A cart's tubular handlebar tilts on a hinge at the top of the frame's spine. Needed is the piece between hinge and tube, which also limits the tilt. Distances are from the hinge axis.

- Hinge: M10 bolt. A toothed steel rosette, 36 mm across, is welded to one face.
- Spine: 30 mm square tube that ends 30 mm below the axis, in line with the bar at mid tilt. The piece swings in the spine's own plane and should stop against its end at 12 degrees each way.
- Handlebar: steel tube 25 x 2.5 mm, starting 26 mm above the axis. Its end may be cut to suit and welded.
- Load: 200 N downward on the grip, 508 mm from the axis and 110 mm to one side. At the lowest tilt the bar stands 40.5 degrees above horizontal.
- Outdoors, wet; 2,000 a year.

The hinge, the stop and the tube all lie in one plane, so a single 12 mm S235 plate, laser cut, can do all three jobs. It is welded to the bar and powder coated with it.

For the tube it has a tang 25 mm high and 35 mm long, to lie in a slot across the tube's end and be welded along its sides. A butt joint would put the whole moment in one ring of weld.

The weakest section is where the tang leaves the tube. At the lowest tilt, 200 N x 366 mm is 73 Nm on 1,250 mm³, or 59 MPa. The side offset adds about 24 MPa in bending and 19 MPa in shear. Together that is under 40% of yield.

The heel is a straight edge 26.2 mm below the axis. At 12 degrees, the corner of the spine's end lies exactly that far down the tilted foot. The contact falls 21 mm off the centre line, so the heel is 46 mm wide to meet it. The bolt's hole is 10.4 mm.

The part in CadQuery (millimetres):

```python
"""Bar foot. Its heel meets the spine's end at both ends of the swing."""

from math import cos, radians, sin
import cadquery as cq

SPINE = 30
SPINE_TO = 452
HINGE_S = 482
FOOT_T = 12
BAR_SWING = 12
BAR_D = 25
TANG_L = 35
BAR_PATH = [(26, 0, 0), (172, 0, 0), (285, 59, 0), (508, 59, 0), (508, -213, 0)]

heel = (HINGE_S - SPINE_TO) * cos(radians(BAR_SWING)) - SPINE / 2 * sin(radians(BAR_SWING))
seat, half = BAR_PATH[0][0], BAR_D / 2
corners = [(-heel, -23, 1.5), (8, -21, 15), (seat, -half, 10), (seat + TANG_L, -half, 2), (seat + TANG_L, half, 2), (seat, half, 10), (8, 21, 15), (-heel, 23, 1.5)]

foot = cq.Workplane("XY").polyline([(x, y) for x, y, r in corners]).close().extrude(FOOT_T)
for x, y, r in corners:
    foot = foot.edges(cq.selectors.NearestToPointSelector((x, y, FOOT_T / 2))).fillet(r)

result = foot.faces(">Z").workplane(origin=(0, 0, FOOT_T)).hole(10.4)
```
